Each side chain of a chip conveyor's loaded belt rolls toward the head on a track welded along the casing wall, 16 hours a day in coolant and steel fines. From the discharge end, the casing's underside and its middle: the wall is 222.5 mm out; the 22 mm rollers tread from 181.5 to 197.5 mm out, with a 28 mm flange on their inner side that needs 2 mm of play; their axles run 95.5 mm high, and from 450 mm climb at 2.7° to the sprocket, whose teeth reach back to 263.5 mm. They come off a 41 mm ring centred 2,070.5 mm along and 63.5 mm up, whose jam load, two strands of 65 N m / 33 mm levered 33/21.5, a stay passes into the track's tail end as 6 kN; one roller may carry half of 30 kg of chips, and 400 tracks are needed yearly.

The rollers need a smooth path, and their flanges an edge to steer by. A laser-cut strip of 5 mm S235, bent at three places, gives both. It is 39 mm wide, from the wall to 183.5 mm out, which leaves the flanges their 2 mm.

The level face is 84.2 mm high, 0.2 mm above the ring's top. The last 40 mm therefore bend down 10°, so the rollers ride up without meeting a step. At the head a 30 mm nose is bent 17.7° from the ramp, so that it slopes down at 15°, and stays about 4 mm clear of the teeth. Both ends narrow by 3 mm a side over 20 mm to lead the flanges on.

Half the chips on one roller, 33 mm from the wall, bend one 38.1 mm pitch of strip with 147 × 33/(38.1 × 5²/6) = 31 MPa, which leaves thickness for wear. The jam load gives 6,000/(33 × 5) = 36 MPa at the narrowed end.

CAD program (OpenSCAD, mm):

```openscad
// Upper track. Origin: the kink of its upper face, where the ramp starts.

$fn = 96;
eps = 0.1;

FRAME_H = 127;
TAIL_R = FRAME_H / 2;
TRACK_W = 39;
TRACK_T = 5;
NOSE_L = 30;
NOSE_ANGLE = 15;
NOSE_TAPER = [3, 20];
RING_NOSE_L = 40;  // reaches below the rollers that come down off the tail ring
RING_NOSE_ANGLE = 10;
UPPER_TRACK_Y = 295;
RAMP_Y = 450;
UPPER_END_Y = 2010;
PITCH = 38.1;
TEETH = 6;
HEAD_R = PITCH / 2 / sin(180 / TEETH);
TURN_R = 32;  // the axles' path round the tail rings
LOWER_Z = TAIL_R - TURN_R;
UPPER_Z = TAIL_R + TURN_R;
HEAD_Y = 194.5;
HEAD_Z = LOWER_Z + HEAD_R;
BEND_STEPS = 8;

function polar(centre, radius, degrees) = centre + radius * [cos(degrees), sin(degrees)];

function heading(a, b) = atan2(b[1] - a[1], b[0] - a[0]);

// Points of a bend at a corner, a distance d to the left of the sheet's middle.
function bend(corner, way, turn, r, d) =
    let (
        s = sign(turn),
        start = polar(corner, -r * tan(abs(turn) / 2), way),
        centre = polar(start, s * r, way + 90)
    )
    [for (i = [0 : BEND_STEPS]) polar(centre, d - s * r, way + turn * i / BEND_STEPS + 90)];

// One face of a folded sheet, a distance d to the left of its middle.
function face_line(points, t, d) =
    let (
        last = len(points) - 1,
        ways = [for (k = [0 : last - 1]) heading(points[k], points[k + 1])]
    )
    concat(
        [polar(points[0], d, ways[0] + 90)],
        [for (k = [1 : last - 1])
            each bend(points[k], ways[k - 1], ways[k] - ways[k - 1], 1.5 * t, d)],
        [polar(points[last], d, ways[last - 1] + 90)]
    );

// Section of a sheet whose middle runs through the points, bent on an inside radius of one thickness.
module folded(points, t) {
    upper = face_line(points, t, t / 2);
    lower = face_line(points, t, -t / 2);
    polygon(concat(upper, [for (i = [len(lower) - 1 : -1 : 0]) lower[i]]));
}

// Cuts both corners off the end of a flat that points along +y.
module taper() {
    a = [TRACK_W / 2 - NOSE_TAPER[0], 0];
    b = [TRACK_W / 2, -NOSE_TAPER[1]];
    outer = a - eps * (b - a);
    inner = b + eps * (b - a);
    for (side = [0, 1])
        mirror([side, 0, 0])
            linear_extrude(TRACK_T + 2 * eps, center = true)
                polygon([outer, inner, [inner[0], outer[1]]]);
}

// A flat whose middle runs through those points, tapered at both ends.
module track(course) {
    last = len(course) - 1;
    difference() {
        rotate([90, 0, 90])
            linear_extrude(TRACK_W, center = true)
                folded(course, TRACK_T);
        for (end = [[course[1], course[0]], [course[last - 1], course[last]]])
            translate([0, end[1][0], end[1][1]])
                rotate([heading(end[0], end[1]), 0, 0])
                    taper();
    }
}

RAMP_L = sqrt(pow(norm([RAMP_Y - HEAD_Y, UPPER_Z - HEAD_Z]), 2) - pow(HEAD_R, 2));
RAMP_ANGLE = atan2(HEAD_R, RAMP_L) - heading([HEAD_Y, HEAD_Z], [RAMP_Y, UPPER_Z]);

foot = [0, -TRACK_T / 2];
tail = [UPPER_END_Y - RAMP_Y, -TRACK_T / 2];
head = polar(foot, RAMP_Y - UPPER_TRACK_Y, 180 - RAMP_ANGLE);

track([
    polar(head, NOSE_L, 180 + NOSE_ANGLE),
    head,
    foot,
    tail,
    polar(tail, RING_NOSE_L, -RING_NOSE_ANGLE)
]);
```
